Design the cushioning layer of a waist belt that carries two sprung walking-aid units; 5,000 are needed a year. It lies in a 0.5 mm mesh cover, behind a 1 mm plastic sheet that takes the belt's pull and spreads 19 N from each hook. Each half of the belt's outer reference path, from the middle of the front, is an arc of 108 mm radius over 37°, 68 mm straight, 69 mm over 29°, 50 straight, 49 over 50°, 34 straight, 80 over 42°, 6 straight and 260 over 22°; the pad's outer face lies 6 mm inside it. The buckle's middle sits 28 mm to the wearer's right. From there, 24 mm front hooks cross at 57 and 113 mm and need the covered belt 69 mm high; 15 mm rear hooks cross at 256 and 312 mm and need 91 mm. The ends must stay apart behind the buckle.

The pad only has to cushion, since the sheet in front of it takes pull and hook load. EVA foam 5 mm thick does that and follows the tightest curve at the flanks. It is cut flat on a steel-rule die as one piece about 825 mm long, which leaves some 50 mm open behind the buckle.

With 0.5 mm of cover above and below, the hooks' heights make the foam 68 mm high in front and 90 mm at the back. The upper edge must be level wherever a hook can sit. On both sides together that leaves the stretch from about 125 to 248 mm from the buckle, so the edge rises from 128 to 235 mm, in a smooth curve without a notch to tear. The lower edge is straight. The upper front corners are rounded to 14.5 mm, so that they don't dig in when the wearer bends.

The part in build123d (millimetres):

```python
"""Belt pad."""

import functools
import math
from itertools import accumulate
from build123d import *

LEFT, RIGHT = SIDES = (1, -1)  # the wearer's; +x is the left, -y the front
BASE = (Align.CENTER, Align.CENTER, Align.MIN)
TOP = (Align.CENTER, Align.CENTER, Align.MAX)
DRAFT = 0.6
HIP_X, HIP_Z = 167, 450.6  # the hip axis in the pod's seam
TOE = 24  # the pods are turned in toward the front
LEAN = 37  # the necks lean back
ARM_SET = 20  # the arm ahead of the hanging thigh
TILT_RANGE = (-30, 30)
HIP_SWING = {LEFT: -10, RIGHT: 6}
SIDE_SWING = {LEFT: 1, RIGHT: 7}
ROD_DEPTH = {LEFT: 10, RIGHT: 49}  # the rod's end below the top of the collar
SWIVEL = {LEFT: 77, RIGHT: 102}
CUFF_TILT = {LEFT: 16, RIGHT: -6}
PLATE_T, PLATE_STAND = 2, 18
PLATE_FLAT = (-19, 31)
FRONT_ROLL, REAR_ROLL = (70, 29), (50, 50)  # radius, angle
FRONT_HOOK, REAR_HOOK = -107, 92
PLATE_UPPER = [(-106, 61), (-91, 59), (-72, 50), (-53, 40), (-37, 35), (-20, 37), (-2, 47), (14, 62), (27, 79), (44, 91), (68, 90), (90, 83)]
PLATE_TIP = 12
HOOK_W = 24
HOOK_T = 0.8
HOOK_DROP = 43
FRONT_R, LOIN_ROLL, BACK_R = 108, (80, 38), 260
BELT_TURN = 28  # it is worn with the buckle this far to the right
CLOTH_T, WEB_T, STIFFENER_T, FOAM_T, NAP = 0.5, 1, 1, 5, 0.15  # NAP: between a tape and its own tail
FLAP_DEPTH = HOOK_T + CLOTH_T
TAIL_DEPTH = FLAP_DEPTH + CLOTH_T
WEB_DEPTH = TAIL_DEPTH + WEB_T + NAP
FACE_DEPTH = WEB_DEPTH + WEB_T
LINING_DEPTH = FACE_DEPTH + CLOTH_T
STIFFENER_DEPTH = LINING_DEPTH + CLOTH_T
FOAM_DEPTH = STIFFENER_DEPTH + STIFFENER_T
BELT_LOW = 21
PAD_TOP = (90, 112)
BELT_RISE = (128, 235)
PAD_START = 28
PAD_CORNER, BINDING_W = 15, 7
CAM_BASE = 14
CAM_RISE = 4
CAM_SPAN = 50
CAM_START = 30
CAM_EASE = 20
ROLLER_D = 13
DETENT_X = 93.6
ROLLER_X = CAM_BASE + ROLLER_D / 2
ARM_T = 3
ARM_FOOT = (3, -69)
FOOT_ANGLE = 43
BLOCK_PITCH, BLOCK_H, BLOCK_T, BLOCK_EDGE, ROD_HEIGHT = 17, 14, 19, 0.4, 12.3
BLOCK_BORE, BORE_END = 11, -11  # H7
BUSH_AT = -10
BUSH_L = 23
KEY_HOLE = 4.1
KEY_AT = BUSH_AT + BUSH_L / 2
ROD_FLOAT = 0.2  # each way: the head of the rod's end screw lies between the bush and the bore's floor
ROD_D = 6.5
ROD_RUNS, ROD_BENDS, ROD_PLANES = (64, 140, 153), (50, 59), (63, 80)  # corner to corner; angles; turn of each bend's plane
GLAND_T = 1.5
PISTON_PLAY = 0.15
PISTON_EDGE = 0.3
SLEEVE_D = 12
SLEEVE_END = 126
SLEEVE_NOSE = (10.4, 3)
SLEEVE_TOP = 7
GUIDE_END, GUIDE_L, SLIDE_PLAY = 58, 6, 0.25  # the rod runs in the collar and in the sleeve's waist, whose lower end stops the piston
FOOT_CORE, FOOT_BORE, FOOT_MOUTH = 7.4, 8.8, 9.3  # the piston's way, as moulded and as drilled
ROD_SHALLOWEST = 5
TAIL_TRAVEL = GUIDE_END - ROD_SHALLOWEST - GLAND_T
CUFF_PIN, CUFF_DEPTH, PIN_BACK = (3, 18), 108, 7.8  # the pin passes behind the sleeve
PIN_PRESS = 0.05
LUG_R, LUG_T, LUG_PLAY = 3, 2.4, 0.3
BRIDGE_H = 10


def sin(a):
    return math.sin(math.radians(a))


def cos(a):
    return math.cos(math.radians(a))


def tan(a):
    return math.tan(math.radians(a))


def polar(r, a):
    return Vector(r * cos(a), r * sin(a))


class Course:
    """The middle line of a bent strip in plan: a start, a heading and legs of (length, turn to the left)."""

    def __init__(self, start, heading, legs):
        self.start, self.heading, self.legs = Vector(start), heading, legs
        self.marks = [0, *accumulate(length for length, _ in legs)]
        self.length = self.marks[-1]

    @classmethod
    def round_wheels(cls, wheels, first, last):
        """A band round wheels (centre, radius; negative for clockwise), from one heading to another."""
        legs, heading = [], first
        for (centre, r), following in zip(wheels, [*wheels[1:], None]):
            leaving = last
            if following:
                span, step = following[0] - centre, following[1] - r
                leaving = math.degrees(math.atan2(span.Y, span.X) - math.asin(step / span.length))
            turn = (leaving - heading) % math.copysign(360, r)
            legs.append((math.radians(turn) * r, turn))
            if following:
                legs.append((math.sqrt(span.length**2 - step**2), 0))
            heading = leaving
        return cls(wheels[0][0] + polar(wheels[0][1], first - 90), first, legs)

    def at(self, s, right=0):
        """Point and heading at s, set off to the right."""
        point, heading = self.start, self.heading
        for k, (length, turn) in enumerate(self.legs):
            run = s - self.marks[k] if s <= self.marks[k + 1] or k == len(self.legs) - 1 else length
            bent = turn * run / length
            point += polar(2 * length / math.radians(turn) * sin(bent / 2) if turn else run, heading + bent / 2)
            heading += bent
            if s <= self.marks[k + 1]:
                break
        return point + polar(right, heading - 90), heading

    def part(self, s0, s1, right=0):
        """The stretch from s0 to s1, set off to the right."""
        ends, legs = [min(s0, 0), *self.marks[1:-1], max(s1, self.length)], []
        for (length, turn), a, b in zip(self.legs, ends, ends[1:]):
            if (run := min(b, s1) - max(a, s0)) > 1e-6:
                legs.append((run + math.radians(turn * run / length) * right, turn * run / length))
        return Course(*self.at(s0, right), legs)

    def stepped(self, s0, s1, right):
        """The same course, but set off to the right from s1 on; two arcs and a short straight lead over from s0."""
        (a, first), (b, last), r = self.at(s0), self.at(s1, right), math.copysign(s1 - s0, -right)
        over = Course.round_wheels([(a + polar(r, first + 90), r), (b - polar(r, last + 90), -r)], first, last)
        return Course(self.start, self.heading, self.part(0, s0).legs + over.legs + self.part(s1, self.length, right).legs)

    def mirrored(self):
        return Course((-self.start.X, self.start.Y), 180 - self.heading, [(length, -turn) for length, turn in self.legs])

    def face(self, s, height, right=0):
        """The plane that lies on the strip there: x along it, y up, z to its right."""
        point, heading = self.at(s, right)
        return Plane(point + Vector(0, 0, height), x_dir=polar(1, heading), z_dir=polar(1, heading - 90))


def bent_strip(course, t, blank):
    """The flat blank (x along the course, y up) laid on the course, t thick, with its edges square to the sheet."""
    box, stock = blank.bounding_box(), course.part(-1, course.length + 1)
    plain = box.size.X * box.size.Y - blank.area < 0.01
    stock, extra = (course, 0) if plain else (stock, 1)
    with BuildPart() as strip:
        with BuildSketch(Plane.XY.offset(box.min.Y - extra)):
            with BuildLine():
                for right in (-t / 2, t / 2):
                    for (_, turn), a, b in zip(stock.legs, stock.marks, stock.marks[1:]):
                        p, q, r = (stock.at(s, right)[0] for s in (a, (a + b) / 2, b))
                        ThreePointArc(p, q, r) if turn else Line(p, r)
                for s in (0, stock.length):
                    Line(stock.at(s, -t / 2)[0], stock.at(s, t / 2)[0])
            make_face()
        extrude(amount=box.size.Y + 2 * extra, dir=(0, 0, 1))
    if plain:
        return strip.part
    knife = []
    for edge in blank.face().outer_wire().edges():
        count = max(8, round(edge.length / (1.5 if course.length < 200 else 4)))
        flat = [edge @ (k / count) for k in range(count + 1)]
        rails = [Edge.make_spline([course.face(p.X, p.Y, right).origin for p in flat], parameters=list(range(count + 1))) for right in (-t / 2 - 0.2, t / 2 + 0.2)]
        knife.append(Face.make_surface_from_curves(*rails))
    return min(strip.part.solid().split(Shell(knife), keep=Keep.ALL), key=lambda s: s.bounding_box().size.Z)


HIP = Plane((HIP_X, 0, HIP_Z), x_dir=(sin(TOE), cos(TOE), 0), z_dir=(cos(TOE), -sin(TOE), 0)).location
WAIST = Pos(0, 0, HIP_Z)
UP_NECK = Rot(0, 90, 0) * Rot(0, 0, 90)  # z up the neck, x along the pod's y


def sided(place, side, flat=False):
    """A place on the left, or its mirror image: there y is turned round, or z for a flat piece."""
    if side == LEFT:
        return place
    plane, image = Plane(place), lambda v: Vector(-v.X, v.Y, v.Z)
    return Plane(image(plane.origin), x_dir=image(plane.x_dir), z_dir=image(plane.z_dir) * (-1 if flat else 1)).location


def lift(swing):
    """The follower's lift at a hip angle: none ahead of CAM_START, a parabola over the stride, and a second one that levels out behind it."""
    back = max(CAM_START - swing, 0)
    past = min(max(back - CAM_SPAN, 0), CAM_EASE)
    return CAM_RISE * ((min(back, CAM_SPAN) / CAM_SPAN) ** 2 + past * (2 - past / CAM_EASE) / CAM_SPAN)


def rod_path():
    """Start, corners and end of the left rod, and the way that its first bend goes."""
    plane = ROD_PLANES[0]
    points, heading, toward = [Vector(BUSH_AT - ROD_FLOAT, 0, 0)], Vector(1, 0, 0), Vector(0, cos(plane), -sin(plane))
    first = toward
    for run, angle in zip(ROD_RUNS, (*ROD_BENDS, 0)):
        points.append(points[-1] + heading * run)
        heading, toward = heading * cos(angle) + toward * sin(angle), toward * cos(angle) - heading * sin(angle)
        toward = toward.rotate(Axis((0, 0, 0), heading), ROD_PLANES[1])
    return points, first


def rod_end():
    """At the rod's lower end: z up its last run, y on the outside of its last bend."""
    _, a, b, end = rod_path()[0]
    return Plane(end, x_dir=(b - a).cross(b - end), z_dir=b - end).location


class Unit:
    """Where the links of one hip unit stand."""

    def __init__(self, side):
        arm = HIP * Rot(0, 0, -ARM_SET - HIP_SWING[side])
        block = arm * Pos(*ARM_FOOT, ARM_T / 2) * Rot(0, 0, -90 - FOOT_ANGLE) * Pos(BLOCK_PITCH / 2, 0, 0)
        rod = block * Pos(0, 0, ROD_HEIGHT) * Rot(SIDE_SWING[side], 0, 0)
        sleeve = rod * rod_end() * Pos(0, 0, ROD_DEPTH[side]) * Rot(0, 0, SWIVEL[side])
        self.side, self.lift = side, lift(HIP_SWING[side])
        self.hip, self.arm = sided(HIP, side, flat=True), sided(arm, side, flat=True)
        self.pod = sided(HIP * Rot(0, 0, 90 - LEAN), side)
        self.block, self.rod, self.rod_end = sided(block, side), sided(rod, side), sided(rod * rod_end(), side)
        self.tail = self.rod_end * Pos(0, 0, -GLAND_T - TAIL_TRAVEL)
        self.sleeve = sided(sleeve * Rot(0, 0, 90), side) * Rot(0, 0, -90)
        self.cuff = self.sleeve * Pos(0, -PIN_BACK, -CUFF_DEPTH) * Rot(CUFF_TILT[side], 0, 0)
        self.roller = self.pod * Pos(ROLLER_X + self.lift, 0, 0)
        self.hooks = [sided(WAIST * plate_course().face(s - PLATE_START, top - HOOK_DROP, -PLATE_T / 2).location * Rot(0, 0, 90), side) * Rot(0, 0, -90)
                      for s, top in zip((FRONT_HOOK, REAR_HOOK), PAD_TOP)]

    def neck(self, x):
        return self.pod * Pos(x, 0, 0) * UP_NECK

    def detent(self, r):
        return self.pod * Pos(DETENT_X, r, 0) * Rot(-90, 0, 0)


PLATE_START, PLATE_END = PLATE_UPPER[0][0] - PLATE_TIP, PLATE_UPPER[-1][0] + PLATE_TIP


@functools.cache
def waist_wheels():
    """Centre and radius of each arc of the plates' inner face, from the front round the left to the back."""
    def hip_wheel(s, r):
        p = (HIP * Pos(s, 0, -PLATE_STAND - PLATE_T / 2 - r)).position
        return Vector(p.X, p.Y), r - PLATE_T / 2

    def on_middle(wheel, heading, r):
        return Vector(0, (wheel[0] + polar(wheel[1] - r, heading - 90)).Y - (wheel[0] + polar(wheel[1] - r, heading - 90)).X * tan(heading)), r

    groin, flank = hip_wheel(PLATE_FLAT[0], FRONT_ROLL[0]), hip_wheel(PLATE_FLAT[1], REAR_ROLL[0])
    rear = 90 - TOE + REAR_ROLL[1]
    loin = flank[0] + polar(flank[1] - LOIN_ROLL[0], rear - 90) + polar(HOOK_W + 10, rear), LOIN_ROLL[0]
    return [on_middle(groin, 90 - TOE - FRONT_ROLL[1], FRONT_R), groin, flank, loin, on_middle(loin, rear + LOIN_ROLL[1], BACK_R)]


@functools.cache
def waist():
    """Once round the waist, from the middle of the front by the left."""
    left = waist_wheels()
    return Course.round_wheels(left + [(Vector(-c.X, c.Y), r) for c, r in left[-2::-1]], 0, 360)


@functools.cache
def plate_course():
    middle = waist().part(0, waist().length / 2, PLATE_T / 2)
    axis = middle.marks[3] - PLATE_FLAT[0]
    return middle.part(axis + PLATE_START, axis + PLATE_END)


def belt_course(start, depth, t, end=None):
    """From q = start round the back to the same place on the other side, or to q = end."""
    return waist().part(start - BELT_TURN, (end or waist().length - start) - BELT_TURN, -depth - t / 2)


def belt_top(q, tops):
    """A layer's upper edge: low in front and high behind."""
    u = min(max((min(q, waist().length - q) - BELT_RISE[0]) / (BELT_RISE[1] - BELT_RISE[0]), 0), 1)
    return tops[0] + (tops[1] - tops[0]) * u * u * (3 - 2 * u)


def belt_layer(start, depth, t, tops, low=None, corner=0):
    """A layer's course, thickness and flat blank; without low, only a binding along its upper edge."""
    course, whole = belt_course(start, depth, t), waist().length
    rise = [BELT_RISE[0] + (BELT_RISE[1] - BELT_RISE[0]) * k / 8 for k in range(9)]
    with BuildSketch() as blank:
        with BuildLine():
            for drop in (0,) if low else (0, BINDING_W):
                left, right = ([(belt_course(start, depth, t, q).length, belt_top(q, tops) - drop) for q in row] for row in (rise, [whole - q for q in rise[::-1]]))
                for row in (left, right):
                    Spline(*row, tangents=((1, 0), (1, 0)))
                for a, b in (((0, tops[0] - drop), left[0]), (left[-1], right[0]), (right[-1], (course.length, tops[0] - drop))):
                    Line(a, b)
            for x in (0, course.length):
                Line((x, tops[0]), (x, low or tops[0] - BINDING_W))
            if low:
                Line((0, low), (course.length, low))
        make_face()
        if corner:
            fillet([blank.vertices().sort_by_distance((x, tops[0], 0))[0] for x in (0, course.length)], corner)
    return course, t, blank.sketch


def padding(depth, t, low=BELT_LOW + CLOTH_T):
    """A layer that fills the lining."""
    return belt_layer(PAD_START + CLOTH_T, depth, t, [top - CLOTH_T for top in PAD_TOP], low, PAD_CORNER - CLOTH_T)


def belt_pad():
    return padding(FOAM_DEPTH, FOAM_T)


def turned(*outline):
    """A half section of (radius, z), revolved about z."""
    with BuildPart() as part:
        with BuildSketch(Plane.XZ):
            Polygon(*outline, align=None)
        revolve(axis=Axis.Z)
    return part.part


def make_hinge_block():
    """It stands on the arm's outer face, with x along the rod."""
    mouth = (BLOCK_PITCH + BLOCK_H) / 2
    with BuildPart() as block:
        with BuildSketch():
            SlotCenterToCenter(BLOCK_PITCH, BLOCK_H)
        extrude(amount=BLOCK_T)
        chamfer(block.faces().sort_by(Axis.Z)[-1].edges(), BLOCK_EDGE)
        with Locations(Plane((mouth, 0, ROD_HEIGHT), z_dir=(1, 0, 0))):
            Hole(BLOCK_BORE / 2, mouth - BORE_END)
            with Locations((0, 0, BORE_END - mouth)):
                Cone(0, BLOCK_BORE / 2, BLOCK_BORE / 2 / tan(59), align=TOP, mode=Mode.SUBTRACT)
        with GridLocations(BLOCK_PITCH, 0, 2, 1):  # M3
            Cylinder(1.5, ROD_HEIGHT, align=BASE, mode=Mode.SUBTRACT)
        with Locations((KEY_AT, 0, 0)):
            Cylinder(KEY_HOLE / 2, ROD_HEIGHT, align=BASE, mode=Mode.SUBTRACT)
    return block.part


FOOT_DRILL = SLEEVE_END - GUIDE_END - (PISTON_PLAY / 2 + PISTON_EDGE) / tan(59)
LUG_FLANK = TILT_RANGE[1] + math.degrees(math.asin(LUG_R / math.hypot(LUG_R + LUG_PLAY, BRIDGE_H / 2)) - math.atan2(LUG_R + LUG_PLAY, BRIDGE_H / 2))


def sleeve_cores():
    """The bore as moulded, above and below the end of its waist."""
    waist_r, foot_r, waist_top, step = (ROD_D + SLIDE_PLAY) / 2, FOOT_CORE / 2, GUIDE_END - GUIDE_L, GUIDE_END + 1
    top_r, end_r = waist_r + (waist_top - SLEEVE_TOP) * tan(0.5), foot_r + (SLEEVE_END - step) * tan(0.5)
    return (turned((0, -SLEEVE_TOP), (top_r, -SLEEVE_TOP), (waist_r, -waist_top), (waist_r, -step), (0, -step)),
            turned((0, -step), (foot_r, -step), (end_r, -SLEEVE_END), (0, -SLEEVE_END)))


def sleeve_skin():
    """The tube, with two lugs behind its foot that run up into it as ribs."""
    r, root, high, apex = SLEEVE_D / 2, SLEEVE_NOSE[0] / 2, SLEEVE_NOSE[1], PIN_BACK + LUG_R / cos(LUG_FLANK)
    with BuildPart() as lugs:
        with BuildSketch(Plane.YZ.shift_origin((0, 0, -CUFF_DEPTH))) as flank:
            Polygon((0, apex / tan(LUG_FLANK)), (-apex, 0), (BRIDGE_H * tan(LUG_FLANK) - apex, -BRIDGE_H), (0, CUFF_DEPTH - SLEEVE_END + 0.5), align=None)
            fillet(flank.vertices().sort_by(Axis.X)[0], LUG_R)
        extrude(amount=r, both=True)
        with BuildSketch(Plane.XZ.shift_origin((0, 0, -CUFF_DEPTH))):
            with GridLocations(SLEEVE_D - 0.2 - LUG_T, 0, 2, 1):
                Rectangle(LUG_T, SLEEVE_END)
        extrude(amount=2 * PIN_BACK, taper=DRAFT, mode=Mode.INTERSECT)
    with BuildPart() as skin:
        add(turned((0, -SLEEVE_TOP), (root, -SLEEVE_TOP), (root, 0.5 - SLEEVE_TOP - high), (r, -0.3 - SLEEVE_TOP - high), (r, 0.2 - SLEEVE_END), (r - 0.2, -SLEEVE_END), (0, -SLEEVE_END)))
        add(lugs.part)
    return skin.part


def make_sleeve():
    with BuildPart() as sleeve:
        add(sleeve_skin())
        add(sleeve_cores(), mode=Mode.SUBTRACT)
        bore, mouth = FOOT_BORE / 2, FOOT_MOUTH / 2
        add(Pos(0, 0, -SLEEVE_END) * turned((0, 0), (mouth, 0), (bore, mouth - bore), (bore, FOOT_DRILL), (0, FOOT_DRILL + bore / tan(59))), mode=Mode.SUBTRACT)
        with Locations((0, -PIN_BACK, -CUFF_DEPTH)):
            Cylinder((CUFF_PIN[0] - PIN_PRESS) / 2, 2 * SLEEVE_D, rotation=(0, 90, 0), mode=Mode.SUBTRACT)
    return sleeve.part


units = left, right = Unit(LEFT), Unit(RIGHT)
block = make_hinge_block()
sleeve = make_sleeve()

result = bent_strip(*belt_pad())
```
